This shield bolts a servo motor to its machine and carries the front bearing. Depths run rearward from the flange face.

- Machine: 140 mm square seat, pilot 130 j6 at most 4 mm high, four M10 on a 165 mm circle at 45°, tightened from behind.
- Bearing: 80 × 18 mm, from 14 to 32 mm deep, loaded with 1,980 N across and 200 N along. A keeper clamps it with four M5 on a 92 mm circle, at 22.5° and every 90°; the ring must stand 0.2 mm proud.
- Shaft seal: 62 × 7 mm, from 3 to 10 mm deep. Between seal and bearing turns a circlip 50 mm across.
- Pulleys up to 115 mm across may run level with the flange face.
- Housing: face 17 mm deep, bore 123 mm, sealed to IP65. Four M6 at (±60.5, ±37); a 5 mm pin stands out 4 mm at (37, −60.5).
- Yearly need: 10,000.

The 17 mm flange is too heavy for pressure casting, so the shield is gravity die cast in A356 and turned where it mates. Pockets cored from both sides leave a 4.5 mm web with eight ribs of 4 mm, which carry the bearing's load out to the flange.

The boss and ribs lie 1.5 mm behind the flange face, clear of a pulley. A wall between seal and bearing stops both, and its 56 mm hole lets the circlip turn.

The bearing seat has an M6 fit, and the pilot is held within 0.05 mm of its axis. The hub ends at 31.8 mm, so the ring stands proud for its keeper.

A spigot 0.08 mm smaller than the housing's bore centres the joint and carries an O-ring groove. The pin's slot runs along the radius, so it clocks without fighting the spigot. Counterbores 9 mm deep sink the M6 heads 3 mm below the mounting face.

The model, in build123d:

```python
"""Front shield. z runs forward from the flange face, so depths are negative; seen from the shaft end, x points right and y up."""

import functools
import math
from build123d import *

def on_circle(d, *angles):
    return [(d / 2 * math.cos(math.radians(a)), d / 2 * math.sin(math.radians(a))) for a in angles]


FRAME = 140
FLANGE_T, FLANGE_CORNER = 17, 12
PILOT_D, PILOT_H = 130, 3.5  # flange FF165 of IEC 60072-1, j6
MOUNT_PCD, MOUNT_HOLE = 165, 11  # flange FF165, for M10
MOUNTS = on_circle(MOUNT_PCD, 45, 135, 225, 315)
STOCK = 1.2
DRAFT = 1
POCKET_DRAFT = 3
LEAD = 0.5  # lead-in chamfer
RAMP_L, RAMP_H = 1.5, 0.6  # lead-in for seals, bearings and press fits
SPIGOT_PLAY = 0.08
BEARING_FIT = 0.01
TAP_DRILL = {3: 2.5, 4: 3.3, 5: 4.2, 6: 5, 12: 10.2}
CLEAR = {3: 3.4, 4: 4.5, 5: 5.5, 6: 7}  # ISO 273; coarse for M6, as the threads in the extruded housing stray 0.3
DRILL_POINT = 140
SCREW_X, SCREW_Y = 60.5, 37
SHIELD_SCREWS = [(SCREW_X, SCREW_Y), (-SCREW_X, SCREW_Y), (-SCREW_X, -SCREW_Y), (SCREW_X, -SCREW_Y)]
COUNTERBORE_D, SCREW_GRIP = 11, 8
PIN_SLOT_W, PIN_SLOT_L, PIN_DEPTH = 5.1, 7, 4.5  # along the radius, so that the spigot alone centres
FRONT_REGISTER = 123
SPIGOT_L = 8
GLAND_W = 2.7
GLAND_DEPTH = 1.55
GLAND_AT = 3
DISH_D, DISH_FLOOR = 122, -1.5  # boss and ribs stay behind the flange face, clear of a pulley
SEAL_D = 62
SEAL_FLOOR = -10
SEAL_STOP_D = 56
SEAL_BOSS_D = 72
FRONT_OD = 80
FRONT_W = 18
FRONT_X = -14
FRONT_BACK = FRONT_X - FRONT_W
RELIEF_D, RELIEF = 72, 1
KEEPER_D = 104
KEEPER_NIP = 0.2
FRONT_HUB_D, FRONT_HUB_END, FRONT_SPIGOT_ID = 90, FRONT_BACK + KEEPER_NIP, 114
WEB_FRONT, WEB_BACK, WEB_RIB_END, WEB_RIBS, WEB_RIB_W = -8.5, -13, -21, 8, 4
KEEPER_PCD, KEEPER_BOSS_D = 92, 10.5
KEEPER_SCREWS = on_circle(KEEPER_PCD, *[180 / WEB_RIBS + 90 * k for k in range(4)])
THREAD_L = {3: 8, 4: 11, 5: 11}  # blind threads in the shield
DRILL_L = {3: 10, 4: 13.5, 5: 13.5}


def slope(degrees):
    return math.tan(math.radians(degrees))


def outline(points, plane=Plane.XY):
    """A closed outline through (u, v) or (u, v, corner radius)."""
    with BuildSketch() as sketch:
        with BuildLine():
            Polyline(*[p[:2] for p in points], close=True)
        make_face()
        for u, v, radius in [p for p in points if len(p) == 3]:
            fillet(sketch.vertices().sort_by_distance((u, v, 0))[0], radius)
    face = sketch.face()
    return plane * (face if face.normal_at().Z > 0 else -face)


def half_section(points):
    """The (r, z) section of a round piece."""
    return outline(points, Plane.XZ)


def ring_section(inner, outer, low, high, edge=0):
    """The section of a ring between two diameters, with broken edges."""
    with BuildSketch(Plane.XZ) as sketch:
        with Locations(((inner + outer) / 4, (low + high) / 2)):
            Rectangle((outer - inner) / 2, abs(high - low))
        if edge:
            chamfer(sketch.vertices(), edge)
    return sketch.sketch


def drilled(d, depth, thread=0, thread_l=0):
    """A blind hole down from z = 0 with its drill point; a thread is drawn at its major diameter."""
    mouth = [(thread / 2, 0), (thread / 2, -thread_l), (d / 2, -thread_l)] if thread else [(d / 2, 0)]
    with BuildPart() as hole:
        revolve(half_section([(0, 0), *mouth, (d / 2, -depth), (0, -depth - d / 2 / slope(DRILL_POINT / 2))]), Axis.Z)
    return hole.part


def tapped(m):
    return drilled(TAP_DRILL[m], DRILL_L[m], m, THREAD_L[m])


def pin_slot(x, y):
    """Along the radius through a spring pin's place."""
    with BuildSketch() as sketch:
        with Locations((x, y)):
            SlotOverall(PIN_SLOT_L, PIN_SLOT_W, rotation=math.degrees(math.atan2(y, x)))
    return sketch.sketch


def web_pockets(inner, outer, mouth, floor, corner, bosses=()):
    """The cored pockets between the ribs of one side."""
    with BuildPart() as pockets:
        with BuildSketch(Plane.XY.offset(mouth)) as ring:
            Circle(outer / 2)
            Circle(inner / 2, mode=Mode.SUBTRACT)
            with PolarLocations(0, WEB_RIBS // 2, 180 / WEB_RIBS, 180):
                Rectangle(FRAME, WEB_RIB_W, mode=Mode.SUBTRACT)
            for place in bosses:
                with Locations(place):
                    Circle(KEEPER_BOSS_D / 2 + 1.3, mode=Mode.SUBTRACT)
            fillet([v for v in ring.vertices() if all(abs(v.Y - y) > 0.01 for _, y in [(0, 0), *bosses])], corner)
        extrude(amount=floor - mouth, taper=POCKET_DRAFT)
        fillet(pockets.edges().filter_by_position(Axis.Z, floor - 0.01, floor + 0.01), corner / 2)
    return pockets.part


@functools.cache
def front_shield_casting():
    """As cast; z = 0 is the finished flange face."""
    back, tip = -FLANGE_T - STOCK, -FLANGE_T - SPIGOT_L - STOCK
    pilot, spigot = PILOT_D / 2 + STOCK, FRONT_REGISTER / 2 + STOCK
    with BuildPart() as casting:
        with BuildSketch(Plane.XY.offset(back)):
            RectangleRounded(FRAME, FRAME, FLANGE_CORNER)
        extrude(amount=FLANGE_T + 2 * STOCK, taper=DRAFT)
        # pilot rim and the dish inside it
        revolve(half_section([(0, 0), (pilot + 1.1, 0), (pilot + 1.1, STOCK), (pilot + 0.2, STOCK, 0.8), (pilot, PILOT_H + STOCK), (0, PILOT_H + STOCK)]), Axis.Z)
        revolve(half_section([(0, DISH_FLOOR), (DISH_D / 2, DISH_FLOOR, 0.8), (DISH_D / 2 + 0.5, PILOT_H + 2), (0, PILOT_H + 2)]), Axis.Z, mode=Mode.SUBTRACT)
        # spigot and bearing hub
        revolve(half_section([(0, -FLANGE_T), (spigot + 2, -FLANGE_T), (spigot + 2, back), (spigot + 0.25, back, 0.8), (spigot, tip),
                              (FRONT_SPIGOT_ID / 2 + 0.4, tip), (FRONT_SPIGOT_ID / 2, WEB_RIB_END, 0.8),
                              (FRONT_HUB_D / 2 + 0.5, WEB_RIB_END, 0.8), (FRONT_HUB_D / 2 - 0.2, FRONT_HUB_END - STOCK), (0, FRONT_HUB_END - STOCK)]), Axis.Z)
        # bosses for the keeper's screws
        for x, y in KEEPER_SCREWS:
            r = KEEPER_BOSS_D / 2
            boss = [(0, WEB_RIB_END), (r + 1.2, WEB_RIB_END), (r + 0.5, WEB_RIB_END - 0.3, 0.8), (r, FRONT_HUB_END - STOCK), (0, FRONT_HUB_END - STOCK)]
            revolve(Pos(x, y) * half_section(boss), Axis((x, y, 0), (0, 0, 1)))
        # cored seats of seal and bearing
        seal, stop, seat = SEAL_D / 2 - STOCK, SEAL_STOP_D / 2 - STOCK, FRONT_OD / 2 - STOCK
        revolve(half_section([(0, 0), (seal, 0), (seal - 0.4, SEAL_FLOOR + STOCK, 0.8), (stop, SEAL_FLOOR + STOCK), (stop - 0.4, FRONT_X - STOCK),
                              (seat - 0.85, FRONT_X - STOCK, 0.8), (seat, FRONT_HUB_END - STOCK), (0, FRONT_HUB_END - STOCK)]), Axis.Z, mode=Mode.SUBTRACT)
        # ribbed web, cored from both sides
        add(web_pockets(SEAL_BOSS_D, DISH_D - 2, DISH_FLOOR, WEB_FRONT, 3), mode=Mode.SUBTRACT)
        add(web_pockets(FRONT_HUB_D + 3, FRONT_SPIGOT_ID - 2, WEB_RIB_END, WEB_BACK, 1.6, KEEPER_SCREWS), mode=Mode.SUBTRACT)
    return casting.part


FRONT_SPIGOT_R = (FRONT_REGISTER - SPIGOT_PLAY) / 2
PILOT_CUT = [(PILOT_D / 2 - LEAD, PILOT_H), (PILOT_D / 2, PILOT_H - LEAD), (PILOT_D / 2, 0)]
FRONT_SPIGOT_CUT = [(FRONT_SPIGOT_R - LEAD, -FLANGE_T - SPIGOT_L), (FRONT_SPIGOT_R, -FLANGE_T - SPIGOT_L + LEAD), (FRONT_SPIGOT_R, -FLANGE_T)]
SEAL_SEAT = [(SEAL_D / 2 + RAMP_H, DISH_FLOOR), (SEAL_D / 2, DISH_FLOOR - RAMP_L), (SEAL_D / 2, SEAL_FLOOR), (SEAL_STOP_D / 2, SEAL_FLOOR)]
FRONT_SEAT_R = (FRONT_OD - BEARING_FIT) / 2  # M6
FRONT_SEAT = [(FRONT_SEAT_R + RAMP_H, FRONT_HUB_END), (FRONT_SEAT_R, FRONT_HUB_END + RAMP_L), (FRONT_SEAT_R, FRONT_X), (RELIEF_D / 2, FRONT_X),
              (RELIEF_D / 2 - RELIEF, FRONT_X + RELIEF), (SEAL_STOP_D / 2, FRONT_X + RELIEF)]

with BuildPart() as shield:
    add(front_shield_casting())
    # turned: flange face and pilot, housing face and spigot, hub, seats, groove
    revolve(half_section([(0, PILOT_H), *PILOT_CUT, (FRAME, 0), (FRAME, PILOT_H + 2), (0, PILOT_H + 2)]), Axis.Z, mode=Mode.SUBTRACT)
    between = (KEEPER_D + FRONT_SPIGOT_ID) / 4
    revolve(half_section([(0, FRONT_HUB_END), (between, FRONT_HUB_END), (between, -FLANGE_T - SPIGOT_L), *FRONT_SPIGOT_CUT, (FRAME, -FLANGE_T),
                          (FRAME, FRONT_HUB_END - 2), (0, FRONT_HUB_END - 2)]), Axis.Z, mode=Mode.SUBTRACT)
    revolve(half_section([(0, 0), *SEAL_SEAT, *FRONT_SEAT[::-1], (0, FRONT_HUB_END)]), Axis.Z, mode=Mode.SUBTRACT)
    revolve(ring_section(FRONT_REGISTER - 2 * GLAND_DEPTH, FRAME, -FLANGE_T - GLAND_AT - GLAND_W, -FLANGE_T - GLAND_AT), Axis.Z, mode=Mode.SUBTRACT)
    # drilled and milled
    with Locations(*MOUNTS):
        Hole(MOUNT_HOLE / 2, FLANGE_T)
    with Locations(*SHIELD_SCREWS):
        CounterBoreHole(CLEAR[6] / 2, COUNTERBORE_D / 2, FLANGE_T - SCREW_GRIP, FLANGE_T)
    extrude(Plane.XY.offset(-FLANGE_T) * pin_slot(SCREW_Y, -SCREW_X), PIN_DEPTH, mode=Mode.SUBTRACT)
    with Locations(*[Location((*p, FRONT_HUB_END), (180, 0, 0)) for p in KEEPER_SCREWS]):
        add(tapped(5), mode=Mode.SUBTRACT)

result = shield.part
```
